Inside a handheld remote, a battery holder lies loose on the case floor under a circuit board. Something must keep it down when cells are pushed in from below, and give the battery cover's screws a thread that lasts through many cell changes.

Datum: the holder's centre in plan, heights from the case's underside; mm.

- Holder: 53 (x) by 37.5 (y), top at z = 14.6. Four corner walls on the case floor, up to z = 6.8, keep it in place in plan with 0.25 of play on each side; at each end they leave the middle 18 (y) free.
- Circuit board: underside at z = 17.4. Joystick pins stand 1.2 below it; the nearest rows are at x = ±29 to ±34, y = 5.6, with single legs at (±23.7, 9).
- Case floor: top at z = 2.4.
- Cover screws: M3 x 6, countersunk, entering from z = 0 at (±31.5, 0). Around each, the floor has an opening 9 wide in y that runs out to x = ±36.
- Load: a thumb, up to 60 N upward through the holder.
- Quantity: 200 a year.

The gap between holder and board is 2.8 mm. A flat PETG piece 2.6 mm thick fills it with 0.2 mm of play, so a thumb's push goes straight into the board in compression and hardly bends the part.

Its middle is an open frame, 34 x 26 mm with 5 mm bars. A crossbar only 8 mm wide runs out to the screws and passes the pin rows at y = 5.6.

At each end a leg stands on the floor. The leg widens from 8 mm to 13 mm at its foot, which bridges the 9 mm opening with 2 mm of floor on each side. A heat-set M3 insert in the foot takes the cover screw, since a thread in plastic would wear out.

Small ribs hang down round the holder with 0.25 mm of play and stop the part from wandering. It is printed on the face that meets the board, legs up, without support.

The model, in build123d:

```python
"""Battery spacer. Stands between the case's floor and the board, over the holder; the cover is screwed to its two feet."""

from build123d import *

LEAD_IN = 0.3
WALL = 2.4
PRINT_PLAY = 0.25
POST_D = 8
INSERT_D = 4
INSERT_HOLE_L = 6
PCB_T = 1.6
PCB_TOP = 19
PCB_Z = PCB_TOP - PCB_T
HOLDER_L = 53
HOLDER_W = 37.5
HOLDER_H = 12.2
WELL_T = 1.6
COVER_SCREW_X = 31.5
PACKER_W, PACKER_L, PACKER_BAR, PACKER_FOOT_W, HOLDER_PLAY = 34, 26, 5, 13, 0.2  # the battery spacer
UP = (Align.CENTER, Align.CENTER, Align.MIN)
DOWN = (Align.CENTER, Align.CENTER, Align.MAX)


def profile(points, plane=Plane.XZ):
    """A closed outline of straight lines on a plane."""
    with BuildSketch(plane) as sketch:
        with BuildLine():
            Polyline(*points, close=True)
        make_face()
    return sketch.sketch


def row(count, pitch):
    return [(k - (count - 1) / 2) * pitch for k in range(count)]


def insert_hole():
    """For an M3 heat-set insert that goes in from z = 0."""
    r = INSERT_D / 2
    with BuildPart() as hole:
        revolve(profile([(0, 0), (r + LEAD_IN, 0), (r, LEAD_IN), (r, INSERT_HOLE_L), (0, INSERT_HOLE_L)]), Axis.Z)
    return hole.part


seat_z, seat = WALL + HOLDER_H + HOLDER_PLAY, insert_hole()
thickness = PCB_Z - seat_z
leg = [(-PACKER_FOOT_W / 2, WALL), (PACKER_FOOT_W / 2, WALL), (POST_D / 2, seat_z), (-POST_D / 2, seat_z)]
with BuildPart() as spacer:
    with BuildSketch(Plane.XY.offset(seat_z)):
        RectangleRounded(PACKER_W, PACKER_L, 3)
        RectangleRounded(PACKER_W - 2 * PACKER_BAR, PACKER_L - 2 * PACKER_BAR, 1.5, mode=Mode.SUBTRACT)
        Rectangle(2 * COVER_SCREW_X + POST_D, POST_D)
    extrude(amount=thickness)
    for x in row(2, 2 * COVER_SCREW_X):
        extrude(profile(leg, Plane.YZ.offset(x)), amount=POST_D / 2, both=True)
    with Locations((0, 0, WALL)), GridLocations(2 * COVER_SCREW_X, 0, 2, 1):
        add(seat, mode=Mode.SUBTRACT)
    # ribs that locate it on the holder
    with Locations((0, 0, seat_z)), GridLocations(HOLDER_L + 2 * PRINT_PLAY + 2, 0, 2, 1):
        Box(2, 4, 4, align=DOWN)
    with Locations((0, 0, seat_z)), GridLocations(0, HOLDER_W + 2 * PRINT_PLAY + WELL_T, 1, 2):
        Box(POST_D, WELL_T, 3, align=DOWN)
    with Locations((0, 0, seat_z)), GridLocations(0, (HOLDER_W + PACKER_L) / 2 + PRINT_PLAY + WELL_T, 1, 2):
        Box(POST_D, (HOLDER_W - PACKER_L) / 2 + PRINT_PLAY + WELL_T, thickness, align=UP)

result = spacer.part
```
